Design the fitting that holds up the right end of a sewing table's moving platform. Raised, it rests on a lever's arm; lowered, it hangs on a chain. All positions are from the platform's underside at its right end, outward and down.

- Raised and locked: the arm, an 8 mm rod running front to back, has its axis 43.5 mm out and its top 2.9 mm down.
- To lock, the arm slides 12 mm inward to that place. Before that, the fitting must rise past it.
- Fixed board covers everything from 2 mm outward. At the highest point of travel its face is 6 mm down, but a pocket from 26 to 54 mm out gives 10 mm more.
- The chain's M4 screw sits 30.5 mm out and 14.5 mm down.
- Either contact pulls up with 150 N.
- Yearly need: 20,000.

Here the arm comes in from outside, so a plain nose that points outward will catch it. I make the part as an edge-on plate with a flange under the platform: 2 mm S235, blanked and bent in a progressive die, then zinc plated.

The nose ends 7 mm beyond the arm's axis. With the arm 12 mm further out, it passes by about 1 mm. Its lower edge is level, at the height of the arm's top. It stands on a 9 mm post inside the pocket. The neck's upper edge is 7 mm down and clears the fixed board by 1 mm at the highest point.

The neck is 16 mm deep where it leaves the flange. There, 150 N at 47.5 mm gives 7.1 N m and 84 MPa, about a third of yield. The chain's hole sits below the post, so one plate carries both loads. Two screws, 56 mm apart, hold the flange; the inner one is pulled with about 111 N.

The part in CadQuery (millimetres):

```python
"""Right hook."""

from math import asin, cos, degrees, radians, tan
import cadquery as cq

OPENING_W = 603
GAP = 2
PLATFORM_W = OPENING_W - 2 * GAP
DROP = 95  # of the platform, as set by the chains
TUBE = 30
ROD = 8
SHEET, SHEET_R, FLANGE, FLANGE_R, SCREW_LINE = 2, 2, 26, 3, 13.5  # pressed fittings
KNEE = SHEET + SHEET_R
SCREW_HOLE = 4.5
CRANK = 180
SADDLE_GAP = 8.6
AXIS_DEPTH = SADDLE_GAP / 2  # of a rod in its saddle
PAD = 6
CRANK_DEPTH = PAD + ROD / 2  # under the platform, which lies on the cranks by its pads


def crank_angle(drop):
    """The cranks' slope below level with the platform so far down."""
    return degrees(asin((drop + CRANK_DEPTH - TUBE / 2) / CRANK))


REACH_UP, REACH_DOWN = (CRANK * cos(radians(crank_angle(drop))) for drop in (0, DROP))
LEVER_Y = 27
LEVER_ARM = 140
LEVER_X = (-362, 343)
BAR = 12
SHIFT = 15  # the lever slides to the right to pass its lock


def lever_slope(drop):
    """The lever's slope below level as it holds the platform so far down."""
    return degrees(asin((drop + CRANK_DEPTH + (ROD + BAR) / 2 - AXIS_DEPTH) / LEVER_ARM))


PROUD = 0.4  # of the locked platform, which the play in the saddles takes up
LOCKED_SLOPE = lever_slope(-PROUD)
NOSE, NOSE_H, HOOK_TOP, HOOK_BACK, HOOK_POST = 7, 3, 3, 5.5, 9
HOOK_Y, HOOK_FOOT, HOOK_PITCH, HOOK_NECK, HOOK_THROAT, HOOK_WEB = 5, 76, 56, 7, 16.5, {-1: 26, 1: 23}
HANGER_X = {-1: -327, 1: 318}
CHAIN_SCREW_DEPTH = 14.5
CHAIN_LEAN = 12


def arm_depth(reach):
    """Depth under the top of a locked lever arm's axis, so far in front of the pivot."""
    return AXIS_DEPTH + reach * tan(radians(LOCKED_SLOPE))


def pair(pitch, y=0):
    return [(-pitch / 2, y), (pitch / 2, y)]


HOOK_SEAT = {side: abs(x) - PLATFORM_W / 2 for side, x in zip((-1, 1), LEVER_X)}  # beyond the platform's end
HOOK_LIP = ROD / 2 / cos(radians(LOCKED_SLOPE)) - arm_depth(LEVER_Y - HOOK_Y - SHEET) - PROUD
HOOK_SPAN = (-HOOK_FOOT, -4)
HOOK_CHAIN = {side: side * (x - CHAIN_LEAN - REACH_DOWN + REACH_UP) - PLATFORM_W / 2 for side, x in HANGER_X.items()}
HOOK_SCREWS = [(sum(HOOK_SPAN) / 2 + x, y) for x, y in pair(HOOK_PITCH, SCREW_LINE)]


def hook_outline(side):
    """x runs outward from the platform's end. Both noses point right and lie level on the lever's arms, close to its pivot."""
    seat = HOOK_SEAT[side]
    tip, throat = seat + side * NOSE, seat - side * HOOK_BACK
    back = throat - side * HOOK_POST
    nose = [(throat, HOOK_LIP, 1), (tip, HOOK_LIP, 1.5), (tip, HOOK_LIP + NOSE_H, 1.5), (seat + side * 2, HOOK_TOP, 3), (back, HOOK_TOP, 3)]
    reach = [(back, -HOOK_NECK, 3)]
    if side < 0:  # the left hook reaches round under its arm
        reach = [(seat - SHIFT - 15, -HOOK_NECK, 4), (seat - SHIFT - 4, -HOOK_THROAT, 5), (throat, -HOOK_THROAT, 2)]
    return [(HOOK_SPAN[1], -KNEE, 0), (HOOK_SPAN[1], -HOOK_NECK, 2), *reach, *nose[::-side], (max(throat, back), -HOOK_WEB[side], 5),
            (-HOOK_FOOT / 2, -HOOK_WEB[side], 5), (-HOOK_FOOT, -14, 3), (-HOOK_FOOT, -KNEE, 0)]


def rounded(corners):
    """An upright plate from corners (x, z, radius), with its front face at y = 0."""
    plate = cq.Workplane("XZ").polyline([corner[:2] for corner in corners]).close().extrude(-SHEET)
    for x, z, radius in corners:
        if radius:
            corner = cq.selectors.NearestToPointSelector((x, SHEET / 2, z))
            plate = plate.edges("|Y").edges(corner).fillet(radius)
    return plate


def bent_flange(x0, x1, length, holes, d=SCREW_HOLE):
    """A flange under z = 0 that runs to +y, with its bend down into a plate whose front face is y = 0."""
    c = cos(radians(45))
    return (
        cq.Workplane("YZ")
        .workplane(offset=x0)
        .moveTo(0, -KNEE)
        .threePointArc((KNEE - KNEE * c, -KNEE + KNEE * c), (KNEE, 0))
        .lineTo(length, 0)
        .lineTo(length, -SHEET)
        .lineTo(KNEE, -SHEET)
        .threePointArc((KNEE - SHEET_R * c, -KNEE + SHEET_R * c), (SHEET, -KNEE))
        .close()
        .extrude(x1 - x0)
        .edges("|Z and >Y")
        .fillet(FLANGE_R)
        .copyWorkplane(cq.Workplane("XY"))
        .pushPoints(holes)
        .hole(d)
    )


def angle_bracket(outline, screws, hole, at):
    drill = cq.Workplane("XZ").pushPoints([at]).circle(hole / 2).extrude(-SHEET)
    flange = bent_flange(outline[-1][0], outline[0][0], FLANGE, screws)
    return rounded(outline).cut(drill).union(flange)


side = 1

result = angle_bracket(hook_outline(side), HOOK_SCREWS, SCREW_HOLE, (HOOK_CHAIN[side], -CHAIN_SCREW_DEPTH))
```
